This is the body of an RJ45 plug, 20 million a year. It guides eight cores, carries eight contacts and latches into a jack. Sizes in mm, from the stop faces and underside.

- Jack: body 11.68 × 6.6, ±0.1, taller only beyond 12.32 behind; nose up to 2.34 ahead; catches 5.89 behind, lips 1.65 below; latch slot 6.3, then 4.06 wide.
- Spring wires slope up to 24°; plastic beneath them, ahead of contacts, 5.36 high at most.
- Contacts: 0.35 thick, pitch 1.02, centred 1.75 behind; edge at 7.14, driven to 6.02. Below the edge: shoulders 3.5 long at 1.4, barbs 2.8 long at 2.8, points at 4.05.
- Cable: 5 jacket, flattened to go in; 0.9 cores, laid side by side, tips visible.
- A tool punch, about 16 behind, must secure the jacket.
- 50 N cable pull; release under 10 N; 500 matings; -40 to +85 °C.

The tips must be visible, the latch must flex and the jacket grip must bend once and stay. Clear polycarbonate does all three, injection moulded in one piece.

The latch leaf is rooted inside the nose, 6.69 ahead of its shoulders, because a longer lever strains less. It tapers from 1.1 to 1.0. The 50 N pull loads its root to about yield, so it needs a pull test.

Eight 1.0 channels centre the cores under the slots. Ledges at 4.62 stop the contacts at 6.02, and slot ends 2.6 apart give each barb 0.1 of bite.

The ribs between slots are only 0.44 thick. A web behind, a sill in front and an air gap between keep each rib short enough to fill. Along the middle of each slot, the sill falls at 24° from 5.35, under the spring wire.

The jacket wedge hangs on a hinge 0.3 thick. Its boss snaps under the window's lip.

Slots and windows open upward; the cable room and latch gap open rearward, for one slide.

The model, in CadQuery:

```python
"""Housing. x runs from the cable mouth to the nose, with the stop faces at STOP_X; y across; z up from the underside."""

import cadquery as cq
from math import cos, radians, sin, sqrt, tan

WIDTH, HEIGHT = 11.68, 6.6
POLES, PITCH, SLOT_W, CRIMPED_H = 8, 1.02, 0.58, 6.02
STOP_X, STOP_H = 20.4, 1.9
LATCH_W, TAB_W = 6.1, 3.25
SHOULDER_X, SHOULDER_DROP = STOP_X - 5.89, 2.77
POLE_Y = [(i - (POLES - 1) / 2) * PITCH for i in range(POLES)]
LENGTH, REAR_L, REAR_H = 21.4, 7.9, 7.9
CORNER_R, EDGE_R, SMALL_R, DRAFT = 0.4, 0.3, 0.15, 0.5
SLOPE = tan(radians(DRAFT))
NOSE_X, NOSE_DROP, NOSE_R = 22.5, 1.1, 0.8
NOTCH_W, NOTCH_D = 2.2, 0.4
ROOT_X, ROOT_T, ROOT_R = 21.2, 1.1, 0.2  # a leaf of about 1 is the thinnest that polycarbonate fills
TIP_X, TIP_DROP, TIP_T = 5.6, 5.9, 1.1
LATCH_ROOT, LATCH_KNEE, LATCH_TIP = (ROOT_X, ROOT_T - NOSE_DROP), (12.2, -1.9), (TIP_X, TIP_T - TIP_DROP)
RAMP_FOOT, RAMP_TOP, RAMP_R = (16, -2.1), (15.2, -2.6), 1  # the jack's lip rides up here
SHOULDER, LATCH_BACK = (SHOULDER_X, -SHOULDER_DROP), (9.4, -4.45)
GROOVE_W, GROOVE_D = 6.3, 0.4  # the pressed latch sinks into this groove and stops on its floor
CHAMBER_W, FLOOR_Z, ROOF_Z, FLARE = 9.5, 1.65, 5.9, 0.25
DISH_R, DISH_D, DISH_L = 6, 0.6, 2.6
JACKET_X, THROAT_Z = 8.9, 5
FUNNEL_X, FUNNEL_W, ENTRY_H = 11.2, 8.8, 1.2
WIRE_DIA, WIRE_Z, WIRE_END_X, RIDGE_GAP = 1, 2.45, 20.2, 0.6
BELL_R, BELL_L = 0.9, 2  # each channel's mouth
COMB_X, LEDGE_X, LEDGE_Z = 15.7, 14.1, 4.8
WINDOW_X, WINDOW_Z = 11.5, 3.4
WINDOW_W = 9.55
BATTER = 0.4  # the two thin cross walls thicken toward their feet, by this on each sloping face
BAR_X, BAR_L, BAR_W, BAR_H, BAR_TAPER = 12.8, 1.1, 7.8, 1.2, 5  # wire clamp, on thin webs over the channels
RECESS_X, RECESS_KNEE_X, RECESS_END_X, RECESS_Z, RECESS_LOW_Z = 6.9, 9.2, 10.7, 6, 5.1
PAD_X, PAD_L, PAD_W, PAD_PITCH, PAD_H = 8.65, 0.9, 2.5, 6.4, 0.1
CLAMP_REAR_X, CLAMP_FRONT_X, LIP_X = 2.8, 6.3, 3.45
WEDGE_W, HEEL_X, CREST_X, CREST_L, CREST_Z = 8.8, 3.7, 3.95, 0.6, 7.25
BOSS_X, BOSS_W, BOSS_L, BOSS_H, BOSS_R = 4.15, 4.2, 0.85, 0.5, 0.4
HINGE_L = 0.8
HINGE_T = 0.3
HINGE_Z = 5.7
ROOF_FALL = (ROOF_Z - HINGE_Z) / CLAMP_FRONT_X + SLOPE  # one slope under lip, wedge and hinge
LIP_Z, HINGE_X = ROOF_Z - LIP_X * ROOF_FALL, CLAMP_FRONT_X - BATTER - HINGE_L / 2
BLADE_X = 18.65
BLADE_T = 0.35
SEAT_D = 1.4
BARB_HALF = 1.4
SEAT_Z = CRIMPED_H - SEAT_D
POCKET_L, CHEEK_Z, CHEEK_LEAD = 3.6, 5.2, 0.3  # well under the jack's spring wire
GRIP, BITE = 0.01, 0.1  # interference across the faces at the slot's foot, and at each barb
WEB_Z = 5.9  # just under the crimped contact edge
SILL_Z, SILL_ANGLE = 5.35, 24  # at most: TIA-1096's highest front wall, falling as its steepest spring wire does
SILL_R = SLOT_W / 2  # a round trough for that wire, which thickens the ribs' roots
GAP_TOP, GAP_FOOT = 2.5, 0.7  # a V between the blade's prongs
RIB_Z = 6.3  # the ribs' tops ahead of the gap, above the spring wire's middle


def across(outline, width):
    """A side outline of (x, z) or (x, z, corner radius) points, extruded evenly to both sides."""
    prism = (
        cq.Workplane("XZ", origin=(0, width / 2, 0))
        .polyline([point[:2] for point in outline])
        .close()
        .extrude(width)
    )
    for x, z, radius in (point for point in outline if len(point) == 3):
        prism = prism.edges(cq.selectors.NearestToPointSelector((x, 0, z))).fillet(radius)
    return prism


def section(x, width, low, high):
    """A rectangle across the plug at x."""
    return cq.Workplane("YZ", origin=(x, 0, (low + high) / 2)).rect(width, high - low)


def chamber(x, roof):
    """The jacket chamber's section at x, with its draft."""
    loss = x * SLOPE
    return section(x, CHAMBER_W - 2 * loss, FLOOR_Z + loss, roof - loss)


def cable_room():
    """Mouth, jacket chamber, funnel and eight wire channels; all widen toward the mouth."""
    run, row = WIRE_END_X - FUNNEL_X, (POLES - 1) * PITCH
    entry_low, entry_high = WIRE_Z - ENTRY_H / 2, WIRE_Z + ENTRY_H / 2
    entry, gap = section(FUNNEL_X, row + ENTRY_H, entry_low, entry_high), RIDGE_GAP / 2 + run * SLOPE
    room = section(FUNNEL_X, row, WIRE_Z - gap, WIRE_Z + gap).extrude(run, taper=DRAFT)
    # channels; their bell mouths cut the ridges between them to ramped points
    bell = cq.Solid.makeCone(BELL_R, WIRE_DIA / 2, BELL_L)
    bore = cq.Solid.makeCone(WIRE_DIA / 2 + run * SLOPE, WIRE_DIA / 2, run)
    for y in POLE_Y:
        mouth = cq.Location(cq.Plane((FUNNEL_X, y, WIRE_Z), (0, 1, 0), (1, 0, 0)))
        room = room.union(bell.moved(mouth)).union(bore.moved(mouth))
    room = room.intersect(entry.extrude(run, taper=DRAFT))
    # funnel, and the chamber: flat floor, even side walls, and a roof that flares at the mouth
    throat = section(JACKET_X, FUNNEL_W, FLOOR_Z + JACKET_X * SLOPE, THROAT_Z - JACKET_X * SLOPE)
    room = room.union(cq.Solid.makeLoft([throat.val(), entry.val()]))
    stations = [chamber(0, ROOF_Z + FLARE), chamber(FLARE, ROOF_Z), chamber(CLAMP_FRONT_X, HINGE_Z),
                chamber(RECESS_X, THROAT_Z), chamber(JACKET_X, THROAT_Z)]
    room = room.union(cq.Solid.makeLoft([station.val() for station in stations], True))
    # dish that leads the round jacket under the roof
    half = sqrt(DISH_R**2 - (THROAT_Z - ROOF_Z - DISH_D + DISH_R) ** 2)
    dish = (
        cq.Workplane("YZ")
        .moveTo(-half, THROAT_Z)
        .threePointArc((0, ROOF_Z + DISH_D), (half, THROAT_Z))
        .close()
    )
    fall = cq.Vector(DISH_L, 0, LIP_Z - ROOF_Z - DISH_D).normalized() * HEEL_X
    return room.union(cq.Solid.extrudeLinear(dish.val(), [], fall))


def latch_gap():
    """The groove along the underside and the room between it and the latch; both open rearward."""
    gap = across([(ROOT_X, GROOVE_D, ROOT_R), (0, GROOVE_D + ROOT_X * SLOPE), (0, -TIP_DROP),
                  LATCH_TIP, LATCH_KNEE, (*LATCH_ROOT, ROOT_R)], WIDTH)
    groove = section(0, GROOVE_W + 2 * ROOT_X * SLOPE, -REAR_H, REAR_H).extrude(ROOT_X, taper=DRAFT)
    return gap.intersect(groove)


def wall(x, side, *levels):
    """Corners of a window's front (side 1) or rear (side -1) wall, with draft; x holds at RECESS_Z."""
    return [(x + side * (z - RECESS_Z) * SLOPE, z) for z in levels]


def window(*outline):
    """A window from the blade side, by its side outline, with draft on its side walls."""
    opening = (
        cq.Workplane("XY", origin=(LENGTH / 2, 0, REAR_H))
        .rect(LENGTH, WINDOW_W)
        .extrude(-REAR_H, taper=2 * DRAFT)
    )
    return across(outline, WIDTH).intersect(opening)


def windows():
    """The wire clamp's window, the stepped recess over the funnel, and the jacket clamp's window."""
    foot_x, step_z = CLAMP_FRONT_X - BATTER, RECESS_Z + PAD_H
    return [window(*wall(COMB_X, 1, REAR_H, LEDGE_Z), *wall(LEDGE_X, 1, LEDGE_Z, WINDOW_Z),
                   *wall(WINDOW_X, -1, WINDOW_Z, REAR_H)),
            window((RECESS_END_X + BATTER, 2 * HEIGHT - RECESS_LOW_Z), (RECESS_END_X - BATTER, RECESS_LOW_Z),
                   (RECESS_KNEE_X, RECESS_Z), *wall(REAR_L, -1, RECESS_Z, step_z),
                   (RECESS_X + BATTER, step_z), (RECESS_X, REAR_H)),
            window((CLAMP_FRONT_X, REAR_H), *wall(foot_x, 1, HINGE_Z + HINGE_T, THROAT_Z),
                   *wall(LIP_X, -1, THROAT_Z, ROOF_Z), (CLAMP_REAR_X, REAR_H))]


def blade_slot():
    """Wide for the jack's spring wire, then two cheeks with a lead-in, which close on the blade toward the wire."""
    mouth = SLOT_W / 2 - (HEIGHT - CHEEK_Z) * SLOPE
    seat = (BLADE_T - GRIP) / 2 + (SEAT_Z - WIRE_Z - WIRE_DIA / 2) * SLOPE
    cheek = [(mouth, CHEEK_Z), (seat + (CHEEK_Z - CHEEK_LEAD - SEAT_Z) * SLOPE, CHEEK_Z - CHEEK_LEAD), (seat, SEAT_Z)]
    rear, front, lean = BLADE_X - POCKET_L / 2, BLADE_X + POCKET_L / 2, (WEB_Z - SEAT_Z) * SLOPE
    web = [(COMB_X - SMALL_R, SEAT_Z), (COMB_X - SMALL_R, WEB_Z), (rear - lean, WEB_Z), (rear, SEAT_Z)]
    angle = radians(SILL_ANGLE)
    rim = SILL_Z + SILL_R / cos(angle)
    trough = cq.Workplane(
        cq.Plane((front + lean, 0, rim), (sin(angle), 0, cos(angle)), (cos(angle), 0, -sin(angle)))
    ).cylinder(POCKET_L, SILL_R)
    sill = across([(front, SEAT_Z), (front + lean, rim), (front + lean + (rim - SEAT_Z) / tan(angle), SEAT_Z)],
                  PITCH).cut(trough)
    pocket_l = POCKET_L + 2 * SMALL_R
    slot = (
        cq.Workplane("XY", origin=(LEDGE_X - EDGE_R + LENGTH / 2, 0, HEIGHT))
        .rect(LENGTH, SLOT_W)
        .extrude(SEAT_Z - HEIGHT, taper=DRAFT)
    )
    slot = slot.cut(
        cq.Workplane("XY", origin=(BLADE_X, 0, SEAT_Z))
        .box(pocket_l, SLOT_W, CHEEK_Z - SEAT_Z, centered=(True, True, False))
    )
    slot = slot.union(
        cq.Workplane("YZ", origin=(BLADE_X - pocket_l / 2, 0, 0))
        .polyline([(-y, z) for y, z in cheek] + cheek[::-1])
        .close()
        .extrude(pocket_l)
    )
    slot = slot.union(
        cq.Workplane("XY", origin=(BLADE_X, 0, SEAT_Z))
        .rect(2 * (BARB_HALF - BITE), 2 * seat)
        .extrude(WIRE_Z - SEAT_Z, taper=DRAFT)
    )
    # web and sill close the blade's pocket at its ends
    return slot.cut(across(web, PITCH)).cut(sill)


def rib_gap():
    """The air gap across the seven ribs, from their tops down to the wire channels, and their lower, rounded fronts."""
    return across([(BLADE_X - GAP_TOP / 2, HEIGHT), (BLADE_X - GAP_FOOT / 2, WIRE_Z), (BLADE_X + GAP_FOOT / 2, WIRE_Z),
                   (BLADE_X + GAP_TOP / 2, RIB_Z), (LENGTH - HEIGHT * SLOPE, RIB_Z, CORNER_R), (LENGTH, SEAT_Z), (LENGTH, HEIGHT)],
                  POLE_Y[-1] - POLE_Y[0])


def nose_and_latch():
    """The notched nose block, and the leaf with its two shoulders and finger tab."""
    latch = across([(NOSE_X, -NOSE_DROP, NOSE_R), (ROOT_X, -NOSE_DROP), (*RAMP_FOOT, RAMP_R), RAMP_TOP, SHOULDER,
                    (SHOULDER_X, STOP_H), (NOSE_X, STOP_H)], LATCH_W)
    plan = (
        cq.Workplane("XY", origin=(NOSE_X / 2, 0, STOP_H))
        .rect(NOSE_X, LATCH_W)
        .extrude(-REAR_H)
        .edges("|Z")
        .fillet(EDGE_R)
    )
    notch = (
        cq.Workplane("XY", origin=(NOSE_X, 0, STOP_H))
        .polyline([(0, NOTCH_W / 2 + NOTCH_D), (-NOTCH_D, NOTCH_W / 2),
                   (-NOTCH_D, -NOTCH_W / 2), (0, -NOTCH_W / 2 - NOTCH_D)])
        .close()
        .extrude(-REAR_H)
    )
    tab = across([SHOULDER, LATCH_BACK, (TIP_X, -TIP_DROP, SMALL_R), LATCH_TIP, LATCH_KNEE, (SHOULDER_X, 0)], TAB_W)
    return latch.intersect(plan.cut(notch)).union(tab)


def jacket_clamp():
    """Hinge, wedge and the rounded boss on its crest; the chamber's roof cuts their underside."""
    root, toe = [(x, ROOF_Z - x * ROOF_FALL + HINGE_T) for x in (HINGE_X + HINGE_L / 2, HINGE_X - HINGE_L / 2)]
    clamp = across([(HEEL_X, THROAT_Z), (CLAMP_FRONT_X, THROAT_Z), (CLAMP_FRONT_X, HEIGHT), (*root, SMALL_R), (*toe, EDGE_R),
                    (CREST_X + CREST_L, CREST_Z, SMALL_R), (CREST_X, CREST_Z, SMALL_R), (HEEL_X, LIP_Z)], WEDGE_W)
    boss = (
        cq.Workplane("XY", origin=(BOSS_X, 0, LIP_Z))
        .slot2D(BOSS_W, BOSS_L, 90)
        .extrude(CREST_Z + BOSS_H - LIP_Z, taper=DRAFT)
    )
    return clamp.union(boss).faces(">Z").edges().fillet(BOSS_R)


# body: low front, raised rear and the stop faces
housing = across([(0, 0, CORNER_R), (STOP_X, 0, CORNER_R), (STOP_X, STOP_H), (LENGTH, STOP_H),
                  (LENGTH - HEIGHT * SLOPE, HEIGHT, CORNER_R), (REAR_L, HEIGHT, CORNER_R),
                  (REAR_L, REAR_H, CORNER_R), (0, REAR_H, CORNER_R)], 2 * WIDTH)
flank = [(WIDTH / 2 - (z - STOP_H) * SLOPE, z) for z in (-REAR_H, 2 * REAR_H)]
housing = housing.intersect(
    cq.Workplane("YZ").polyline(flank + [(-y, z) for y, z in flank[::-1]]).close().extrude(NOSE_X)
)
housing = (
    housing.faces("<Y or >Y")
    .edges()
    .filter(lambda e: abs(e.Center().z - STOP_H) > EDGE_R)
    .fillet(EDGE_R)
)
housing = housing.union(nose_and_latch())
for opening in windows():
    housing = housing.cut(opening)
housing = housing.union(jacket_clamp()).cut(cable_room()).cut(latch_gap())
# wire clamp bar
housing = housing.union(
    cq.Workplane("XY", origin=(BAR_X, 0, WINDOW_Z)).rect(BAR_L, BAR_W).extrude(BAR_H, taper=BAR_TAPER)
)
# ejector pads in the recess
housing = housing.union(
    cq.Workplane("XY", origin=(PAD_X, 0, RECESS_Z))
    .rarray(1, PAD_PITCH, 1, 2)
    .box(PAD_L, PAD_W, PAD_H, centered=(True, True, False))
)
# eight slots leave the comb's seven ribs, each with its air gap
slot = blade_slot()
for y in POLE_Y:
    housing = housing.cut(slot.translate((0, y, 0)))
housing = housing.cut(rib_gap())

result = housing
```
